Supply and data enter a robot's base through sockets at the bottom of a recess, and a panel must hold them. Its seat is 139 x 70 mm with 6.5 mm corners. From the seat's centre, M3 threads lie 62 mm to either side, at heights of -24.5 and +21.5, and the opening behind spans 56 mm to either side, from -28.5 to +31.5. The sockets are a mains inlet (cut-out 27.5 x 20, two M3 screws 36 mm apart), a 24 V inlet (18 x 10), a 44-pin D-sub (40 x 11, two M3 posts 47 mm apart) and three network sockets (16 x 14, flanges 19 wide). The 24 V and network sockets snap into 2 mm sheet. Plugs are pushed in by hand, and 400 panels a year are needed.

The snap-in sockets settle the thickness: 2 mm. That also gives the M3 screws of the mains inlet and the D-sub four turns of thread in the sheet, so no nuts are needed. Stainless 304 stays stiff between the cut-outs and needs no coating. Laser cutting makes every odd-shaped opening in one pass.

The outline is 138 x 69 mm, 0.5 mm inside the seat all round. I put the three network sockets in a row at the upper left, 22 mm apart, which leaves 3 mm between their flanges. The mains inlet goes to the upper right, with the 24 V inlet under it. The wide D-sub takes the bottom, centred 8 mm right of the middle. At least 5 mm of sheet remains between the openings of the right-hand column, enough to carry the push of a plug to the seat round the opening. The four corner screws hold the panel when a plug is pulled out. All cut-outs lie inside the opening behind. The edges are tumbled, since hands reach in here.

The part in CadQuery (millimetres):

```python
"""Connector panel. The seat's centre is at (0, 221.5), and z = 0 is the panel's back, which lies on the seat."""

import cadquery as cq

CLEAR = {2.5: 2.9, 3: 3.4, 4: 4.5, 5: 5.5, 6: 6.6, 8: 9}


def twins(*points):
    """Each point and its twin on the other side of the y axis."""
    return [(side * x, y) for x, y in points for side in (1, -1)]


def shifted(points, x, y):
    return [(px + x, py + y) for px, py in points]


TUNNEL_ROOM = dict(size=(140, 71), centre=(0, 221.5), r=7)
PANEL_GAP = 1  # all round, between the panel and the tunnel's room
PANEL_SCREWS = twins((62, 197), (62, 243))
CONNECTOR_T = 2
MAINS = dict(at=[(36, 240)], cut=(27.5, 20), screws=twins((18, 0)))  # IEC 60320 C14, with a line filter behind it
LOGIC = dict(at=[(30, 219)], cut=(18, 10))
SYSTEM = dict(at=[(8, 203)], cut=(40, 11), screws=twins((23.5, 0)))  # D-sub, shell 3
NETWORK = dict(at=[(-42, 238), (-20, 238), (2, 238)], cut=(16, 14))
INLET_SCREWS, JACK_POSTS = (shifted(s["screws"], *s["at"][0]) for s in (MAINS, SYSTEM))
t = CONNECTOR_T
holes = [(PANEL_SCREWS, CLEAR[3]), (INLET_SCREWS + JACK_POSTS, 3)]

width, height = (size - 2 * PANEL_GAP for size in TUNNEL_ROOM["size"])
sheet = (
    cq.Workplane("XY")
    .center(*TUNNEL_ROOM["centre"])
    .rect(width, height)
    .extrude(t)
    .edges("|Z")
    .fillet(TUNNEL_ROOM["r"] - PANEL_GAP)
    .faces(">Z")
    .workplane(origin=(0, 0, 0))
)

for points, d in holes:
    sheet = sheet.pushPoints(points).hole(d)

for s in (MAINS, LOGIC, SYSTEM, NETWORK):
    sheet = sheet.pushPoints(s["at"]).rect(*s["cut"]).cutThruAll()

result = sheet
```
